This part closes the top of a robot's control cabinet, 374 mm wide and 1170 mm long, whose side walls fall at 45 degrees over the front 285 mm and whose front corners are rounded to 50 mm. Measured from the front face and the centreline, it carries four 22 mm devices at 357 and 445 mm, 95 mm to each side, and on the slope a touch panel (body 221 x 289 mm, bezel 250 x 318, four M4 threads 160 x 304 apart) centred 163 mm below the upper edge, with four more such devices 355 mm below that edge, 38 and 114 mm to each side. A lifting column 203 mm square passes through at 835 mm, topped by a 208 mm square flange that comes down to 2 mm above the roof, and a 50 x 35 mm cable chain passes at 1038 mm, 46 mm off centre. A rubber wiper under the roof closes the gap round both; its frame hangs on six M6 weld studs at 770, 920 and 1070 mm, 135 mm to each side. The hall is splashed at times, and 120 are needed a year.

Splashes run down the slope, so I don't want a seam at its upper edge. Roof and control panel are one sheet of 1.9 mm DC01, cut by laser and bent once, with a 2 mm inside radius.

The front corners must follow a rounded wall that is cut at 45 degrees. There a 50 mm radius becomes an ellipse of 70.7 by 50 mm, and the blank is cut to it.

The screen's cut-out is 222 x 290 mm, which leaves the bezel 14 mm to seal on all round. Holes of 22.3 mm take the buttons and lamps.

One opening, 377 x 236 mm, passes column and chain. It clears the flange by 14 mm at the sides and 16 mm in front, and leaves 69 mm of roof on each side. A finger needs 25 mm, so the lift has to creep there. A wider opening would be harder to seal. The wiper's studs are welded to the underside, so the roof needs no holes for them.

The part in FreeCAD (millimetres):

```python
"""Roof. Roof and sloping control panel in one.
The cabinet's front face lies at x = 30, its centreline at y = 0 and the roof's top at z = 1080."""

import math
import FreeCAD as App
import Part
from FreeCAD import Vector

SHEET = 1.9
CLEAR = {3: 3.4, 4: 4.5, 5: 5.5, 6: 6.6, 8: 9, 10: 11, 12: 13.5, 16: 17.5}
CAB_X0, CAB_X1, CAB_W, CAB_Z = 30, 1200, 374, 1080
KNEE_X, SLOPE, CORNER_R = 315, 45, 50
BEND_R = 2
SCREEN_CUT = (222, 290)
SCREEN_DOWN = 163
SCREEN_SCREWS = [(x, y) for x in (-80, 80) for y in (-152, 152)]
BUTTON_HOLE, BUTTON_DOWN, BUTTON_Y = 22.3, 355, (114, 38, -38, -114)
LAMP_X, ROOF_BUTTON_X, LAMP_Y = 475, 387, 95
ROOF_CUT_X, ROOF_CUT_W = (745, 1122), 236


def round_edge(shape, point, radius):
    """Fillets the edge whose middle is at the point."""
    return shape.makeFillet(radius, [e for e in shape.Edges if e.CenterOfMass.distanceToPoint(point) < 0.01])


def holes(points, d, z0, z1, plane=App.Placement()):
    """Cylinders at points of a plane, from z0 to z1 along its normal."""
    return [Part.makeCylinder(d / 2, z1 - z0, Vector(u, v, z0)).transformed(plane.toMatrix()) for u, v in points]


def slab(width, length, radius, z0, z1, at=(0, 0), plane=App.Placement()):
    """A rectangle with round corners, from z0 to z1."""
    box = Part.makeBox(width, length, z1 - z0, Vector(at[0] - width / 2, at[1] - length / 2, z0))
    box = box.makeFillet(radius, [e for e in box.Edges if e.BoundBox.ZLength > (z1 - z0) / 2])
    return box.transformed(plane.toMatrix())


ON_SLOPE = App.Placement(Vector(KNEE_X, 0, CAB_Z), App.Rotation(Vector(0, 1, 0), -SLOPE))
ROOF_UNDER = CAB_Z - SHEET
ROOF_HOLES = [(x, side * LAMP_Y) for x in (LAMP_X, ROOF_BUTTON_X) for side in (-1, 1)]

along = 1 / math.cos(math.radians(SLOPE))
down = (KNEE_X - CAB_X0) * along + SHEET * math.tan(math.radians(SLOPE))
tip = ON_SLOPE.multVec(Vector(-down, 0, 0))
tip_under = ON_SLOPE.multVec(Vector(-down, 0, -SHEET))

# The bent sheet
knee = Vector(KNEE_X, 0, CAB_Z)
knee_under = Vector(KNEE_X + SHEET * math.tan(math.radians(SLOPE / 2)), 0, ROOF_UNDER)
outline = [Vector(CAB_X1, 0, CAB_Z), knee, tip, tip_under, knee_under, Vector(CAB_X1, 0, ROOF_UNDER)]
section = Part.Face(Part.makePolygon(outline + outline[:1]))
section.translate(Vector(0, -CAB_W / 2, 0))
roof = section.extrude(Vector(0, CAB_W, 0))
roof = round_edge(roof, knee, BEND_R + SHEET)
roof = round_edge(roof, knee_under, BEND_R)

# The lower corners: elliptical on the slope, round when seen from above
centre = Vector(CORNER_R * along - down, CAB_W / 2 - CORNER_R, 0)
arc = Part.Arc(Part.Ellipse(centre, CORNER_R * along, CORNER_R), math.pi / 2, math.pi)
waste = Part.makePolygon([
    Vector(-down, centre.y, 0),
    Vector(-down - 5, centre.y, 0),
    Vector(-down - 5, CAB_W / 2 + 5, 0),
    Vector(centre.x, CAB_W / 2 + 5, 0),
    Vector(centre.x, CAB_W / 2, 0),
])
corner = Part.Face(Part.Wire(waste.Edges + [arc.toShape()]))
corner.translate(Vector(0, 0, -2 * SHEET))
corner = corner.extrude(Vector(0, 0, 4 * SHEET))
corners = [c.transformed(ON_SLOPE.toMatrix()) for c in (corner, corner.mirror(Vector(0, 0, 0), Vector(0, 1, 0)))]

cuts = [
    *corners,
    slab(*SCREEN_CUT, 2, -SHEET, 0, at=(-SCREEN_DOWN, 0), plane=ON_SLOPE),
    *holes([(x - SCREEN_DOWN, y) for x, y in SCREEN_SCREWS], CLEAR[4], -SHEET, 0, ON_SLOPE),
    *holes([(-BUTTON_DOWN, y) for y in BUTTON_Y], BUTTON_HOLE, -SHEET, 0, ON_SLOPE),
    *holes(ROOF_HOLES, BUTTON_HOLE, ROOF_UNDER, CAB_Z),
    slab(ROOF_CUT_X[1] - ROOF_CUT_X[0], ROOF_CUT_W, 5, ROOF_UNDER, CAB_Z, at=(sum(ROOF_CUT_X) / 2, 0)),
]

result = roof.cut(cuts)
Part.show(result)
```
